Four robot cables, within a circle of 29 mm, run through the middle of a greased reducer, and this part must keep grease and cables apart while it rolls with the forearm at up to 245 degrees a second. Taking the front face of the forearm shaft's web as zero and measuring back, it is held in the web's 36 mm bore, about 32 long; it then passes a 38 mm hollow from 33 to 138, most of which turns faster around it, and a fixed lip seal for a 35 mm shaft at 147 to 154. In front of the web, screw heads leave a circle of 40 mm free. There is no load but the cables' rubbing, and one is needed for each of 300 arms a year.

The seal wants a 35 mm steel surface and the bundle needs more than 29 inside. A bore of 31 leaves a 2 mm wall, turned from C45 precision tube. Where the seal runs, the tube is then plunge-ground to Ra 0.2 to 0.8, because the fine spiral that a turning tool leaves can pump grease under the lip.

Outside, the tube runs at 35 mm through the 38 mm hollow, with 1.5 all round to the faster part. It ends 162 behind the web's front face, 8 beyond the seal, in a tapered nose. Alone, that nose is too blunt to open the lip safely: its tip is 33.8 across, where a seal for a 35 mm shaft wants about 32, and the bore's chamfer, 32.6 across, leaves no metal for a finer one. So the tube goes in with a smooth plastic cone plugged into its mouth: 34 across where it meets the nose, which hides the tube's edge from the lip, and 30 at its tip, 6 further on. It carries the lip over the tube's end, and is then pulled out from behind, before the cables are drawn in. It is a fitting tool, and serves arm after arm.

At the web it grows to 36.04 over a length of 25, a press fit of 0.04 in the 36 bore that both holds the tube and closes that end to grease. The seat is larger than the rest, so the tube slides in freely until the last stretch.

A collar, 39 across and 3 thick, stops it against the web. It fits within the 40 mm circle that the screw heads leave.

Both mouths are chamfered by 0.8, because the cables twist and rub there.

CAD program (FreeCAD, mm):

```python
"""J4 guide tube. Tight in the J4 shaft, and through the lip seal in the elbow's bulkhead: no grease reaches the harness.
z runs forward along the tube's axis, and the front face of the shaft's web lies at z = 386."""

import FreeCAD as App
import Part
from FreeCAD import Vector

R4_OUTPUT_Z = 38  # the reducer's flange seats at 0, and the output is toward +z
J4_SEAT_X = 315
J4_SEAL = (35, 47, 7)
J4_TUBE, J4_TUBE_SEAT, J4_TUBE_COLLAR, J4_TUBE_END = (31, J4_SEAL[0]), 36, (39, 3), 224
J4_SHAFT_WEB = 33


def spin(profile):
    """Revolves (radius, height) about z."""
    corners = [Vector(r, 0, z) for r, z in profile]
    face = Part.Face(Part.makePolygon(corners + corners[:1]))
    return face.revolve(Vector(0, 0, 0), Vector(0, 0, 1), 360)


J4_SHAFT_SEAT = J4_SEAT_X + R4_OUTPUT_Z
J4_SHAFT_FLOOR = J4_SHAFT_SEAT + J4_SHAFT_WEB
J4_TUBE_TOP = J4_SHAFT_FLOOR + J4_TUBE_COLLAR[1]
# The lip seal's track, from z = 232 to 239, is plunge-ground to Ra 0.2 to 0.8. A plastic cone in the rear mouth, 34 to 30 across, leads the tube through the lip
J4_TUBE_OUTSIDE = [(J4_TUBE[1] / 2 - 0.6, J4_TUBE_END), (J4_TUBE[1] / 2, J4_TUBE_END + 2), (J4_TUBE[1] / 2, J4_SHAFT_SEAT + 5), (J4_TUBE_SEAT / 2 + 0.02, J4_SHAFT_SEAT + 8),
                   (J4_TUBE_SEAT / 2 + 0.02, J4_SHAFT_FLOOR), (J4_TUBE_COLLAR[0] / 2, J4_SHAFT_FLOOR), (J4_TUBE_COLLAR[0] / 2, J4_TUBE_TOP)]
TUBE_MOUTH = 0.8  # the chamfer at each mouth of the bore
outside = J4_TUBE_OUTSIDE
bore = J4_TUBE[0]

tube = spin([(bore / 2, J4_TUBE_END + TUBE_MOUTH), (bore / 2 + TUBE_MOUTH, J4_TUBE_END), *outside,
             (bore / 2 + TUBE_MOUTH, J4_TUBE_TOP), (bore / 2, J4_TUBE_TOP - TUBE_MOUTH)])

result = tube
Part.show(result)
```
